- Four per machine, 600 a year: a runner under each corner of a mower deck, to lift the deck over ridges before the blades touch.
- Datum: deck centreline, the deck's end face, and the skirt's lower edge.
- Deck skirt: 3 mm steel, outer face 513 mm from the centreline.
- Frame plates, past which the deck moves up and down: inner faces 526 mm from the centreline.
- A 20 mm square bar runs across the deck's end face, from 6 mm above the skirt's edge; it stops 500 mm from the centreline.
- Lowest bolt heads under the blades: 3.5 mm above the skirt's edge.
- Load: up to 1,230 N upward when one runner lifts the whole deck.
- Slides on soil, grass and stones in both directions.

A runner has to slide, wear slowly and be cheap to weld on. A strip of 4 mm S235, laser-cut and folded once, does that only with a rib on its toe and a bevel on its plain end.

It is 22 mm wide, from 500 to 522 mm off the centreline. That fills the space beside the cross bar and leaves 4 mm to the frame plate. The 3 mm skirt stands on it with room for a weld on both sides. The flat is 130 mm long and carries the deck's weight straight up into the skirt. Its underside lies 4 mm below the skirt, 7.5 mm below the lowest bolt heads.

The toe, 45 mm long at 35 degrees, rises about 26 mm past the end of the cross bar and leads the deck onto a ridge.

The toe is the place that needs help. A force at its tip acts 37 mm from the fold, and 370 N starts to bend the bare strip. Yet a ridge meets the toe first, and the toe must lift the deck until the flat is on top: up to 1,230 N, over three times what the strip bears alone. So a 4 mm rib stands upright on the toe, in line with the skirt. It begins at the deck's end face, where its top is 26 mm above the flat, and runs out at the tip; it is welded to the toe and to the deck's corner. With 1,230 N at the tip, the fold sees about 60 N/mm², and the toe just behind its tip, where the rib is low, under 100, against a yield of 235.

The plain end has to slide too. Two of the four runners lead with it, whichever way the machine drives, and a square 4 mm edge digs in. So its lower edge is ground to a bevel, 3 mm high over a length of 6 mm, which leaves 1 mm of edge under the skirt.

CAD program (CadQuery, mm):

```python
"""Deck skid. Welded under a corner of the skirt, and by its rib to the deck's corner; its toe points along +y.

The origin is the fold, on the flat's upper face at mid-width: 511 mm from the deck's centreline,
1 mm inside the deck's end face and level with the skirt's lower edge.
"""

import math
import cadquery as cq

BEND_R = {2: 2, 3: 4, 4: 5}  # inside bend radius for each thickness
SKID_W = 22
SKID_T = 4
SKID_L = 130
SKID_TOE = (45, 35)
SKID_RIB = (4, 1)  # its thickness; from the fold to the deck's end face, where it begins
SKID_BEVEL = (6, 3)  # under the plain end: length and height

length, angle = SKID_TOE[0], math.radians(SKID_TOE[1])
tip = (length * math.cos(angle), length * math.sin(angle))
under_tip = (tip[0] + SKID_T * math.sin(angle), tip[1] - SKID_T * math.cos(angle))
under_fold = (SKID_T * math.tan(angle / 2), -SKID_T)

section = [
    tip,
    (0, 0),
    (-SKID_L, 0),
    (-SKID_L, SKID_BEVEL[1] - SKID_T),
    (SKID_BEVEL[0] - SKID_L, -SKID_T),
    under_fold,
    under_tip,
]
skid = (
    cq.Workplane("YZ")
    .polyline(section)
    .close()
    .extrude(SKID_W / 2, both=True)
    .edges(cq.selectors.NearestToPointSelector((0, 0, 0)))
    .fillet(BEND_R[SKID_T])
    .edges(cq.selectors.NearestToPointSelector((0, *under_fold)))
    .fillet(BEND_R[SKID_T] + SKID_T)
)

rib = (
    cq.Workplane("YZ")
    .polyline([(SKID_RIB[1], -SKID_T / 2), tip, (SKID_RIB[1], tip[1])])  # drawn into the toe's metal, so that they unite
    .close()
    .extrude(SKID_RIB[0] / 2, both=True)
)

result = skid.union(rib)
```
